- Upper half of a slide-in drone battery. It covers the cell, completes the drone's tail and locks the pack in.
- Datum: drone's centre at ground level; y aft, z up; mm.
- Lower half: welded on ultrasonically at z 26.05, with locating ribs whose outer faces are at x ±8.85, and 1.6 pins at (±7.1, 33). Its post, 5 wide at y 34.3, top z 37.2, can stop a moving part.
- Cell: 17 x 45 x 7, centre y 8, underside z 26.1; it may swell.
- Socket at the front, y -23: 6.4 wide, top z 30.45, upper corners bevelled 1.2.
- Bay: 19.95 wide at z 34.5; guides above from z 35.05, 1 wide at x ±7.3. A circuit board over the case, y 2.7 to 10.7, has its underside at z 36.8; its screw heads reach down to z 35.65 and aft to y 8.05.
- Drone's roof ends at y 30.8. Outline to continue, as half width and tail: 14.2, 37.5 at z 27; 12.5, 35.5 at z 39; 9.1, 29.8 at z 42.5.
- Catch in the roof: front face y 28.6, underside z 40.3, 8 wide.
- One thumb releases it; 30 N pushes it home.
- 200,000 a year.

One thumb must free the pack, yet the cell has to stay shut in. So the latch stands on top of a closed roof instead of being cut out of it.

The piece is moulded in ABS with 0.9 mm walls. It leaves at least 0.4 mm beside the cell and 0.9 mm above it for swelling. A flat rim would not be enough for the weld that shuts the cell in, since it melts late and unevenly. So an energy director runs along the rim's middle, round the cell and round the tail: a pointed ridge 0.25 mm high and 0.5 mm wide at its foot, which stops short of the socket. Melted and spread over the rim, it lifts the case by less than 0.08 mm, and 0.1 mm is free under the catch.

The latch is a tongue 6.4 mm wide, tapering from 2.5 mm at its root to 1.2 mm at the thumb tab. Its barb overlaps the catch by 0.7 mm, and by up to 0.78 mm with the weld's lift. I estimate that at most 3.8 N frees it, a nominal 3.8 x 18.5 x 6 / (6.4 x 2.44²) = 11 MPa at the root. The throat's corners are rounded 1 mm, since a sharp one would multiply that. A pad 0.7 mm high spreads the root's load over the roof. A slide in the mould forms the gap under the tongue from the tail.

The cap follows the drone's outline, with a notch for the tab. The barb's rear face leans, so its hold against a hard pull is to be tested.

The part in CadQuery (millimetres):

```python
"""Battery case."""

import math
import cadquery as cq

RIB = 1.0
RIB_DRAFT = 0.6
SHUT_OFF = 3.2  # the lean of a window's edge at which the mould's halves shut on each other
PLAY = 0.15  # between two mouldings, or round a bought part
INSIDE_R = 0.5  # in the corners between walls that bear a knock
BAND_TOP = 22.5
DECK = 25
TOP = 42.5
BAND = (14.3, 37.6, 37.6, 16.5)
CANOPY = [(BAND_TOP, *BAND), (27, 14.2, 37.2, 37.5, 16.4), (31, 14.0, 36.5, 37.3, 16.2), (35, 13.5, 35.4, 36.9, 16), (39, 12.5, 33.5, 35.5, 16.2), (TOP, 9.1, 28, 29.8, 13.5)]
TAIL_SEAM = 30.8
CATCH_Y = 28.6
CATCH_Z = 40.3
CASE_WALL, CASE_W, CASE_FRONT, CASE_LOW, CASE_TOP = 0.9, 19.8, -23, DECK + PLAY, 34.9
CASE_SEAM = CASE_LOW + CASE_WALL
DIRECTOR, DIRECTOR_R = [(0.05, CASE_SEAM - 0.25), (0.5, CASE_SEAM)], 1.2  # (across, z) of the ridge that melts in the weld, and the radius of its corners
GRIP_RIBS, GRIP_TOP = [(33, 21.2), (35.1, 17.6)], 33  # (y, across) of the ribs by which finger and thumb draw the pack
BAY_PLAY = 0.3
LATCH_W = 6.4
LATCH_GAP = 1
BARB = 0.7
LATCH_FOOT, LATCH_ROOT, LATCH_T, LATCH_TIP_T, LATCH_THROAT = 11.2, 14, 2.5, 1.2, 1  # the tongue tapers from its round root
LATCH_PAD, PAD_ENDS = (12.6, 0.7), (8.5, 10, 18)
BARB_PLAY = 0.45
TAB_END, TAB_RIDGES, TAB_RIDGE_T = 35.4, [(32.4, 42), (34.5, 41.1)], 1  # (y, top) of the thumb tab's arched ridges
POWER_SIZE = (6.4, 4.6, 4.4)
POWER_CORNER = 1.2
POWER_AXIS = 1.7  # above the socket's underside
POWER_Z = CASE_SEAM + POWER_AXIS


def slope(degrees):
    return math.tan(math.radians(degrees))


def rib(x, y, root, tip, wide, long, draft=RIB_DRAFT):
    """A rib or block along z, wide x long at its tip and thicker toward its root."""
    grow = 2 * abs(tip - root) * slope(draft)
    return (
        cq.Workplane("XY", origin=(x, y, root))
        .rect(wide + grow, long + grow)
        .workplane(offset=tip - root)
        .rect(wide, long)
        .loft(ruled=True)
    )


def rounded(wide, long, radius):
    """A rectangle with round corners."""
    return cq.Sketch().rect(wide, long).vertices().fillet(radius)


def plan(z, half, nose, tail, end, inset=0):
    """The body's outline at one level: straight flanks between two half ellipses."""
    ends = [
        cq.Edge.makeEllipse(
            end - inset,
            half - inset,
            cq.Vector(0, way * (reach - end), z),
            cq.Vector(0, 0, 1),
            cq.Vector(0, way, 0),
            -90,
            90,
        )
        for way, reach in ((1, tail), (-1, nose))
    ]
    return cq.Wire.assembleEdges([
        ends[0],
        cq.Edge.makeLine(ends[0].endPoint(), ends[1].startPoint()),
        ends[1],
        cq.Edge.makeLine(ends[1].endPoint(), ends[0].startPoint()),
    ])


def inward(levels, wall):
    """The levels of the surface that lies wall inside, running past the open rim."""
    if not wall:
        return [(*level, 0) for level in levels]
    way = math.copysign(1, levels[-1][0] - levels[0][0])
    leans = [math.atan2(a[1] - b[1], abs(b[0] - a[0])) for a, b in zip(levels, levels[1:])] + [math.pi / 2]
    rows = [(levels[0][0] - way / 2, *levels[0][1:], wall)]
    for level, before, after in zip(levels[1:], leans, leans[1:]):
        mitre, lean = wall / math.cos((after - before) / 2), (after + before) / 2
        rows.append((level[0] - way * mitre * math.sin(lean), *level[1:], mitre * math.cos(lean)))
    return rows


def dome(wall=0):
    """The upper body: swelling walls, a bevelled shoulder and the flat top."""
    wires = [plan(*level) for level in inward(CANOPY, wall)]
    shoulder = cq.Workplane(obj=cq.Solid.makeLoft(wires[-2:], True))
    return cq.Workplane(obj=cq.Solid.makeLoft(wires[:-1])).union(shoulder)


def tail_cut(lean, gap=0, low=DECK):
    """All that lies behind the seam between canopy and battery cap."""
    return (
        cq.Workplane("YZ")
        .polyline([
            (TAIL_SEAM + gap, low),
            (45, low),
            (45, TOP + 2),
            (TAIL_SEAM + gap + (TOP + 2 - low) * slope(lean), TOP + 2),
        ])
        .close()
        .extrude(16, both=True)
    )


LATCH_TOP, PAD_TOP, CAP_FRONT = CATCH_Z - 0.1, CASE_TOP + LATCH_PAD[1], TAIL_SEAM + BAY_PLAY


def under_latch():
    """The gap between the tongue and the case's roof, which opens toward the tail."""
    return (
        cq.Workplane("YZ")
        .polyline([
            (LATCH_ROOT, PAD_TOP),
            (PAD_ENDS[2], PAD_TOP),
            (CAP_FRONT, CASE_TOP),
            (60, CASE_TOP - 0.3),
            (60, LATCH_TOP - LATCH_TIP_T + 0.3),
            (TAB_END, LATCH_TOP - LATCH_TIP_T),
            (LATCH_ROOT, LATCH_TOP - LATCH_T),
        ])
        .close()
        .extrude(LATCH_W / 2, both=True)
        .edges("|X and <Y")
        .fillet(LATCH_THROAT)
    )


def latch_opening():
    """The notch in the cap, above the roof, in which the thumb tab moves; its sides lean."""
    return rib(0, CAP_FRONT + 4, TOP + 1, CASE_TOP, LATCH_W + 2 * LATCH_GAP, 8, SHUT_OFF)


def pack(wall=0):
    """The battery pack from outside, or the two rooms in it: a flat case, and the cap that completes the tail. The cap's front wall shuts the cell in."""
    cap = dome(wall).intersect(tail_cut(RIB_DRAFT, BAY_PLAY + wall, CASE_LOW - wall))
    if wall:
        cap = cap.faces("<Y").edges("not %LINE").fillet(INSIDE_R)

    length = CAP_FRONT + 1.45 - CASE_FRONT - wall
    case = (
        cq.Workplane("XY", origin=(0, CASE_FRONT + wall + length / 2, CASE_LOW - wall))
        .placeSketch(rounded(CASE_W - 2 * wall, length, 1.9 - wall))
        .extrude(CASE_TOP - CASE_LOW, taper=RIB_DRAFT)
        .faces(">Z")
        .edges()
        .fillet(1.55 - wall)
    )
    if wall:
        end = cq.Plane(origin=(0, CAP_FRONT, CASE_LOW), xDir=(1, 0, 0), normal=(0, -1, -slope(RIB_DRAFT)))
        case = case.intersect(cq.Workplane(end).rect(60, 60).extrude(60))
        case = case.faces(">Y").edges("not <Z").fillet(INSIDE_R)
    else:
        for y, across in GRIP_RIBS:
            case = case.union(
                cq.Workplane("XY", origin=(0, y, CASE_LOW))
                .slot2D(across, RIB + 0.1)
                .extrude(GRIP_TOP - CASE_LOW, taper=RIB_DRAFT)
            )
    return case.union(cap)


def socket_notch():
    """The pack socket's notch: two bevelled corners let the socket in one way up only."""
    half, top = (POWER_SIZE[0] + PLAY) / 2, POWER_SIZE[2] + PLAY - POWER_AXIS
    return (
        cq.Workplane("XZ", origin=(0, CASE_FRONT + 1.5, POWER_Z))
        .polyline([
            (-half, -POWER_AXIS),
            (half, -POWER_AXIS),
            (half, top - POWER_CORNER),
            (half - POWER_CORNER, top),
            (POWER_CORNER - half, top),
            (-half, top - POWER_CORNER),
        ])
        .close()
        .extrude(2)
    )


def energy_director():
    """The ridges under the middle of the rim, round the cell and round the tail, that melt in the weld."""

    def round_tail(side):
        wires = [plan(z, *CANOPY[1][1:], (CASE_WALL - side * across) / 2) for across, z in DIRECTOR]
        return cq.Workplane(obj=cq.Solid.makeLoft(wires, True))

    def round_cell(side):
        outlines = [
            rounded(
                CASE_W - CASE_WALL + side * across,
                CAP_FRONT - CASE_FRONT + side * across,
                DIRECTOR_R + side * across / 2,
            ).moved(cq.Location(cq.Vector(0, 0, z)))
            for across, z in DIRECTOR
        ]
        return (
            cq.Workplane("XY", origin=(0, (CASE_FRONT + CAP_FRONT + CASE_WALL) / 2, 0))
            .placeSketch(*outlines)
            .loft(ruled=True)
        )

    tail = round_tail(1).cut(round_tail(-1)).intersect(tail_cut(-RIB_DRAFT, BAY_PLAY + CASE_WALL / 2))
    return (
        round_cell(1)
        .cut(round_cell(-1))
        .cut(rib(0, CASE_FRONT, CASE_SEAM - 1, CASE_SEAM + 1, POWER_SIZE[0] + 1, 2))  # the socket's notch breaks the rim
        .union(tail)
    )


def make_battery_case():
    barb = CATCH_Y - BARB_PLAY
    hook = (
        cq.Workplane("YZ")
        .polyline([(barb - 3, LATCH_TOP), (barb, LATCH_TOP), (barb - 0.3, CATCH_Z + BARB), (barb - 1, CATCH_Z + BARB)])
        .close()
        .extrude(LATCH_W / 2, both=True)
    )
    latch = (
        cq.Workplane("YZ")
        .polyline([(LATCH_FOOT, CASE_TOP), (TAB_END, CASE_TOP), (TAB_END, LATCH_TOP), (LATCH_FOOT + 0.2, LATCH_TOP)])
        .close()
        .extrude(LATCH_W / 2, both=True)
        .edges(cq.selectors.NearestToPointSelector((0, LATCH_FOOT + 0.2, LATCH_TOP)))
        .fillet(LATCH_THROAT + LATCH_T)
        .union(hook)
        .cut(under_latch())
        .edges("|Z and >Y")
        .fillet(0.4)
    )
    for y, top in TAB_RIDGES:
        latch = latch.union(
            cq.Workplane("XZ", origin=(0, y, 0))
            .moveTo(0.2 - LATCH_W / 2, LATCH_TOP)
            .threePointArc((0, top), (LATCH_W / 2 - 0.2, LATCH_TOP))
            .close()
            .extrude(TAB_RIDGE_T / 2, both=True)
        )

    # a pad spreads the tongue's moment over the roof
    pad = (
        cq.Workplane("YZ")
        .polyline([(PAD_ENDS[0], CASE_TOP), (CAP_FRONT, CASE_TOP), (PAD_ENDS[2], PAD_TOP), (PAD_ENDS[1], PAD_TOP)])
        .close()
        .extrude(LATCH_PAD[0] / 2, both=True)
    )
    below_seam = cq.Workplane("XY", origin=(0, 0, CASE_SEAM)).rect(100, 100).extrude(-5)
    return (
        pack()
        .cut(pack(CASE_WALL))
        .cut(below_seam)
        .cut(latch_opening())
        .cut(socket_notch())
        .union(energy_director())
        .union(pad)
        .union(latch)
        .cut(under_latch())
    )


result = make_battery_case()
```
